A drone's 0.62 kg camera must be kept from the shaking of rotors that turn at 3,100 rpm, and this part hangs it from soft mounts inside the nose. Measured from the camera's vertical axis, four silicone balls, 20 mm high and 1.8 N/mm each, stand on the nose's floor at 32 mm fore and aft and 22 mm to either side, with M3 threads on top. Three M3 standoffs from the camera come up through 11 mm holes in that floor, on a 21 mm radius at 0, 120 and 240°. Two 4 mm leads run down the axis. The nose leaves 57 mm behind the axis, and 70 mm of width at 38 mm ahead of it. If a ball tears, the camera must not drop. Sixty are needed a year.

Seven screw holes and a cable hole in one plane call for flat sheet. I laser-cut the carrier from 2 mm 5052-H32 and anodise it, with no bends. At 76 x 56 mm it leaves 6 mm from each ball's screw to the edges and fits the narrowing nose. The corners are rounded to 6 mm.

A light plate suits the mounts: with about 0.64 kg on 4 x 1.8 N/mm the camera rings at 17 Hz, a third of the rotors' 52 Hz, so little of their shaking gets through.

The plate is also the safety catch. It lies above the nose's floor and is far larger than the 11 mm holes that the standoffs pass through, so it can't follow the camera down if a ball tears. A 20 mm hole in the middle lets the leads through with room to move.

CAD program (CadQuery, mm):

```python
"""Camera carrier."""

import math
import cadquery as cq


def sin(degrees):
    return math.sin(math.radians(degrees))


def cos(degrees):
    return math.cos(math.radians(degrees))


CLEAR = {3: 3.4, 4: 4.5, 5: 5.5, 6: 6.6}  # clearance holes, ISO 273 medium
END_HOLE = 20
CAMERA_SCREWS = [(21 * cos(a), 21 * sin(a)) for a in (0, 120, 240)]
CARRIER, CARRIER_DAMPERS = (76, 56, 2), [(x, y) for x in (-32, 32) for y in (-22, 22)]  # the gimbal hangs from a carrier that stands on dampers in the nose

carrier = (
    cq.Workplane("XY")
    .box(*CARRIER, centered=(True, True, False))
    .edges("|Z")
    .fillet(6)
    .faces(">Z")
    .workplane(origin=(0, 0, 0))
    .hole(END_HOLE)
    .pushPoints(CARRIER_DAMPERS + CAMERA_SCREWS)
    .hole(CLEAR[3])
)

result = carrier
```
